This shell closes the left flank and deck of a robot's base, which is 544 mm wide. Lengthwise sizes are from the wheel axle, heights from the floor. It meets the front and rear shells 200 mm ahead of and behind the axle, and the right one on the centre line. It continues their surface: the deck crests 349 mm high, 172 mm behind the axle, arches at 1,100 mm radius and falls 5% outward, and the skirt ends 31 mm up. The tower is already in place, its wider foot overhanging the deck. Its frame rises within 62 mm of the centre line and 65 mm fore and aft, and its cables up to 120 mm ahead. A steel wall 94 mm out backs the deck. A 22 mm stop button sits 190 mm out and 150 mm ahead, and takes 200 N. 50 a year, indoors; tooling must be cheap.

At 50 a year an injection mould for a shell 400 mm long would never pay. ABS sheet is vacuum formed over one simple mould, trimmed on a router and painted. The deck rises toward the middle and the skirt tucks in below, so the shell opens toward the centre line and leaves the mould sideways. It goes on to the robot the same way, under the tower's foot.

The wall is 4 mm after forming. Sheet thins as it stretches over the mould, so it must start thicker, enough to leave 4 mm round the button. Under the button, the deck spans about 165 mm from the steel wall to the side. A strip as wide as the span would overrun the front seam, 50 mm ahead of the button. The 132 mm that remain, less the hole, see about 27 MPa at 200 N, roughly two thirds of what ABS bears. The button's hole is 22.3 mm, drilled square to the sloping deck. The half opening for the tower's frame ends 66 mm out and 150 mm fore and aft, hidden under the foot. A 0.8 mm gap at each seam keeps the painted edges from rubbing.

CAD program (build123d, mm):

```python
"""Left cover."""

import functools
import math
from build123d import *

BASE_X, BASE_REAR, BASE_FRONT, BASE_WIDEST = 272, 288, 302, 50  # half width, the two ends, y of the widest place
BASE_BOW, BASE_CORNER, BASE_WALL = 1900, 85, 4
SKIRT_Z, SEAM, SEAM_Y = 31, 0.8, 200  # lower edge, gap between covers, where the end covers begin
BASE_SIDE = [(SKIRT_Z - 3, 21), (105, 0), (370, 11)]  # height, and how far the side stands in there
DECK_TOP, DECK_CREST, DECK_RADIUS, DECK_FALL, DECK_EDGE = 349, -172, 1100, 0.05, 26
WELL_X, WELL_Y = 66, 150  # opening under the tower's foot
PANEL_HOLE = 22.3
POD_Y = 136
POD_Z = (800, 866)
DECK_STOP = (-190, 150)


def slab(x0, x1, y0, y1, z0, z1):
    """A block between these bounds."""
    return Solid.make_box(x1 - x0, y1 - y0, z1 - z0, Plane((x0, y0, z0)))


def deck_height(y, x=0):
    """The deck arches down toward the front and falls to both sides."""
    return DECK_TOP - DECK_RADIUS + math.sqrt(DECK_RADIUS ** 2 - (y - DECK_CREST) ** 2) - DECK_FALL * abs(x)


def base_plan(inset):
    """Four bowed sides with round corners."""
    with BuildSketch(mode=Mode.PRIVATE) as plan:
        Rectangle(4 * BASE_X, 4 * BASE_FRONT)
        for turn, reach, along in ((0, BASE_X, BASE_WIDEST), (90, BASE_REAR, 0), (180, BASE_X, -BASE_WIDEST), (270, BASE_FRONT, 0)):
            with Locations(Rot(0, 0, turn) * Pos(BASE_BOW - reach, along)):
                Circle(BASE_BOW - inset, mode=Mode.INTERSECT)
        fillet(plan.vertices(), BASE_CORNER - inset)
    return plan.sketch.face()


@functools.cache
def base_body(inset=0):
    """The base as one solid, or the room that lies inset under its skin."""
    (z0, d0), (z1, d1), (z2, d2) = BASE_SIDE
    edge, core = BASE_X - inset, 40
    with BuildPart(mode=Mode.PRIVATE) as part:
        with BuildSketch(Plane.XZ, mode=Mode.PRIVATE) as side:
            with BuildLine():
                lean = Line((edge - d2, z2), (edge - d1, z1))
                tuck = TangentArc(lean @ 1, (edge - d0 - inset * 0.15, z0 - inset * 0.1), tangent=lean % 1)
                Polyline(tuck @ 1, (BASE_X - core, (tuck @ 1).Y), (BASE_X - core, z2), lean @ 0)
            make_face()
        plan = base_plan(core)
        extrude(plan.moved(Pos(0, 0, z0 - inset * 0.1)), amount=z2 - z0 + inset * 0.1, dir=(0, 0, 1))
        for arc in plan.edges():
            a, b = arc @ 0 - arc.arc_center, arc @ 1 - arc.arc_center
            a = a if a.cross(b).Z > 0 else b
            place = Pos(arc.arc_center + a) * Rot(0, 0, math.degrees(math.atan2(a.Y, a.X))) * Pos(core - BASE_X, 0)
            revolve(side.sketch.face().moved(place), Axis(arc.arc_center, (0, 0, 1)), math.degrees(arc.length / arc.radius))
        split(bisect_by=Plane.YZ)
        with BuildSketch(Plane.YZ.offset(-10), mode=Mode.PRIVATE) as sky:
            with BuildLine():
                crown = CenterArc((DECK_CREST, DECK_TOP - DECK_RADIUS + 10 * DECK_FALL), DECK_RADIUS - inset, 60, 40)
                Polyline(crown @ 1, (-400, 450), (400, 450), crown @ 0)
            make_face()
        extrude(sky.sketch, amount=320, dir=(1, 0, -DECK_FALL), mode=Mode.SUBTRACT)
        deck = max((f for f in part.faces() if f.normal_at().Z > 0.8), key=lambda f: f.area)
        fillet([e for e in deck.edges() if e.center().X > 1], DECK_EDGE - inset)
        mirror(about=Plane.YZ)
    return part.part.solid()


def prism(sketch, plane, start, end):
    """A flat sketch laid on a plane and drawn out along its normal."""
    return Compound([Solid.extrude(plane.offset(start) * face, plane.z_dir * (end - start)) for face in sketch.faces()])


def window(width, height, radius, at=(0, 0), angle=0):
    """A rectangle with round corners; a slot if the radius is half its height."""
    with BuildSketch(mode=Mode.PRIVATE) as outline:
        with Locations(at):
            if 2 * radius == height:
                SlotOverall(width, height, rotation=angle)
            else:
                RectangleRounded(width, height, radius, rotation=angle)
    return outline.sketch


def tower_well():
    return window(2 * WELL_X, 2 * WELL_Y, 20)


@functools.cache
def side_cover():
    with BuildPart(mode=Mode.PRIVATE) as part:
        add(base_body() & slab(SEAM / 2, 300, -SEAM_Y + SEAM / 2, SEAM_Y - SEAM / 2, SKIRT_Z, 400))
        add(base_body(BASE_WALL), mode=Mode.SUBTRACT)
        add(prism(tower_well(), Plane.XY, 250, 400), mode=Mode.SUBTRACT)
    return part.part


DECK_NORMAL = Vector(-DECK_FALL, math.tan(math.asin((DECK_STOP[1] - DECK_CREST) / DECK_RADIUS)), 1).normalized()
STOPS = [Pos(0, POD_Y, POD_Z[1]), Location(Plane((*DECK_STOP, deck_height(*DECK_STOP[::-1])), x_dir=(1, 0, DECK_FALL), z_dir=DECK_NORMAL))]

with BuildPart() as part:
    mirror(side_cover(), Plane.YZ)
    with Locations(STOPS[1]):
        Cylinder(PANEL_HOLE / 2, 4 * BASE_WALL, mode=Mode.SUBTRACT)

result = part.part
```
